A small wiper clears rain and snow from the 50 mm round window of an outdoor camera. A leaf spring 0.3 mm thick presses on the middle of its 48 mm long rubber blade with 0.9 N, over a flat end 12 mm long and 6 mm wide. The part asked for lies between spring and rubber and spreads that force to the blade's ends. The rubber's back is 4 mm wide and flat. The glass bends the blade's lip by only 0.1 mm, so the ends may give no more than 0.01 mm. It has to stay clean in salt air, and 200 are needed each year.

The spring presses on the middle 12 mm, but at 0.3 mm thick it is too limp to hold the strip straight there. So the strip bends from its centre, 24 mm to each end, loaded with 0.9 / 48 = 0.019 N per mm. A stainless strip 4 mm wide and 1 mm thick would give 0.011 mm at its tips, 0.001 mm more than is allowed. So it is 1.2 mm thick, and gives 0.006 mm. At 0.5 mm thickness it would give eight times as much as at 1 mm, 0.09 mm, and the lip would press unevenly. The 0.2 mm over 1 mm lies on the rubber's side, so the spring keeps its height and its force. The blade's designer is asked to take 0.2 mm off the rubber's back, which leaves it 0.7 mm thick and the lip where it is on the glass.

The outline is the rubber's back, 48 x 4 mm, with 1 mm corners. A wider strip would only catch ice. Stainless 304 gets brown stains and pits in salt air, so the sheet must be stainless 316, which is as stiff and needs no coating there.

The piece is laser cut from sheet and tumbled, which takes the burr off the edges beside the rubber. It has no holes: both neighbours are flat, so spring and blade are glued on, and the section stays whole where it bends most.

CAD program (CadQuery, mm):

```python
"""Wiper spine. x counts from the wiper's shaft along its arm, z from the face of the glass; the rubber is glued to the lower side."""

import cadquery as cq

PANE_D = 50
WIPER_L = 78
WIPER_ARM_Z = 4
BLADE_L, BLADE_W, SPINE_T = PANE_D - 2, 4, 1.2  # length, width, thickness; the ends give 0.006 under the spring's 0.9 N, and at 1 thick would give 0.011


def slab(length, width, corner, height, z=0, centre=(0, 0)):
    return (
        cq.Workplane("XY", origin=(*centre, z))
        .rect(length, width)
        .extrude(height)
        .edges("|Z")
        .fillet(corner)
    )


def make_wiper_spine():
    return slab(BLADE_L, BLADE_W, 1, SPINE_T, WIPER_ARM_Z - SPINE_T, (WIPER_L - PANE_D + BLADE_L / 2, 0))


result = make_wiper_spine()
```
